This part screws onto a GL45 bottle and clamps a 41 mm steel disc, 2.66 mm thick, and a soft silicone ring on the rim. The ring is 43.8 mm across and 2 mm thick, with a 1.5 mm ridge below. Measured down from the disc's top, the clamped rim lies at 5.4 mm and the first neck thread crest at 7.2 mm or lower. The neck has a 42 mm lip and a 44.7 mm round thread of 4 mm pitch. Two tubes rise from the disc within a 27.3 mm circle and reach 18 mm below its top; they must clear a bench when the product stands on it. The part turns freely round the disc when loose and keeps disc and ring in off the bottle, against 35 N on one tube. It carries 420 N of clamp at 4 N m, is autoclaved loose at 121 °C, and stays within 60 mm diameter. Yearly need: 10,000.

Polypropylene bears the autoclave, and 10,000 a year pays for an injection mould with an unscrewing core. A 2 mm flange with a 32.2 mm opening clears the tubes and overlaps the disc by 4.4 mm a side.

The ring needs a 44 mm groove, which is too wide to centre the disc. Twenty ribs on 41.4 mm do that, brace the flange, and let the core hold the cap while the thread sleeve unscrews. A 42.6 mm bead below the groove catches the ring by 0.6 mm a side, still passes the 42 mm lip, and strips from the core at 3.3% stretch.

The thread's root is 45.3 mm, over 10.4 mm or 2.6 turns. A 47.5 mm skirt bore leads the neck in. The skirt ends 25.5 mm below the disc's top, so the tubes stay about 7 mm off the bench. Forty flutes give grip and widen toward the top, so that the cavity draws off.

CAD program (CadQuery, mm):

```python
"""Cap. z = 0 is the skirt's lower edge and z points up; the disc's top bears on the flange at CEILING_Z, 25.5 mm."""

from math import radians, tan
import cadquery as cq

CAP_D, CAP_H = 54, 27.5
BAND_H, BAND_DRAFT = 6, 2
GRIP_D, DRAFT = 51.4, 0.5
TOP_R, EDGE_R = 2, 0.4
APERTURE_D, APERTURE_DRAFT, FLANGE_T = 32.2, 2, 2
FLUTES, FLUTE_R, FLUTE_DEPTH, FLUTE_DRAFT = 40, 2, 0.6, 1
THREAD_D = 45.3
GROOVE_D, GROOVE_H = 44, 4.8  # liner groove behind the thread: takes disc and gasket with end play
BEAD_D, BEAD_LAND, BEAD_RAMP = 42.6, 0.5, 30  # carries the gasket; as wide as the thread's crests, so the bottle's lip passes
RIBS, RIB_D, RIB_W, RIB_H, RIB_LAND = 20, 41.4, 1.2, 2.4, 1.4  # centre the disc and brace the flange
SKIRT_BORE, SKIRT_H, LEAD_IN = 47.5, 4.5, 2.5  # leads the bottle's neck to the thread
CEILING_Z = CAP_H - FLANGE_T
GROOVE_Z = CEILING_Z - GROOVE_H
BEAD_Z = GROOVE_Z - (GROOVE_D - BEAD_D) / 2 * tan(radians(BEAD_RAMP))
THREAD_END_Z = BEAD_Z - BEAD_LAND - (THREAD_D - BEAD_D) / 2


def lean(height, draft=DRAFT):
    return height * tan(radians(draft))


band_edge = (CAP_D / 2 - lean(BAND_H, BAND_DRAFT), BAND_H)
top_edge = (GRIP_D / 2 - lean(CAP_H - BAND_H), CAP_H)
aperture_edge = (APERTURE_D / 2 + lean(FLANGE_T, APERTURE_DRAFT), CAP_H)
groove = [(GROOVE_D / 2 - lean(GROOVE_H), CEILING_Z), (GROOVE_D / 2, GROOVE_Z)]
bead = [(BEAD_D / 2, BEAD_Z), (BEAD_D / 2, BEAD_Z - BEAD_LAND), (THREAD_D / 2, THREAD_END_Z)]
outline = [
    (SKIRT_BORE / 2, 0), (CAP_D / 2, 0), band_edge, (GRIP_D / 2, BAND_H), top_edge, aperture_edge,
    (APERTURE_D / 2, CEILING_Z), *groove, *bead,
    (THREAD_D / 2, SKIRT_H + LEAD_IN), (SKIRT_BORE / 2 - lean(SKIRT_H, BAND_DRAFT), SKIRT_H),
]
wall = cq.Sketch().polygon([*outline, outline[0]])
wall = wall.vertices(cq.selectors.NearestToPointSelector((*top_edge, 0))).fillet(TOP_R).reset()
for corner in (band_edge, aperture_edge, *groove, *bead):
    wall = wall.vertices(cq.selectors.NearestToPointSelector((*corner, 0))).fillet(EDGE_R).reset()
cap = cq.Workplane("XZ").placeSketch(wall).revolve(360, (0, 0, 0), (0, 1, 0))

# Grip flutes: they stand on the band and run out through the rounded top edge
flutes = (
    cq.Workplane("XY", origin=(0, 0, BAND_H))
    .polarArray(GRIP_D / 2 + FLUTE_R - FLUTE_DEPTH, 180 / FLUTES, 360, FLUTES)
    .circle(FLUTE_R)
    .extrude(CAP_H - BAND_H, taper=-FLUTE_DRAFT, combine=False)
)
cap = cap.cut(flutes.solids())
cap = (
    cap.edges()
    .filter(lambda e: e.geomType() not in ("LINE", "CIRCLE") and BAND_H + EDGE_R < e.Center().z < CAP_H)
    .fillet(EDGE_R)
)

# Ribs under the flange: their sloping ends lead the disc in
rib = (
    cq.Workplane("XZ", origin=(0, RIB_W / 2, 0))
    .polyline([
        (RIB_D / 2, CEILING_Z), (RIB_D / 2, CEILING_Z - RIB_LAND),
        (GROOVE_D / 2, CEILING_Z - RIB_H), (GROOVE_D / 2, CEILING_Z),
    ])
    .close()
    .extrude(RIB_W)
)
for i in range(RIBS):
    cap = cap.union(rib.rotate((0, 0, 0), (0, 0, 1), 180 / FLUTES + i * 360 / RIBS))

result = cap
```
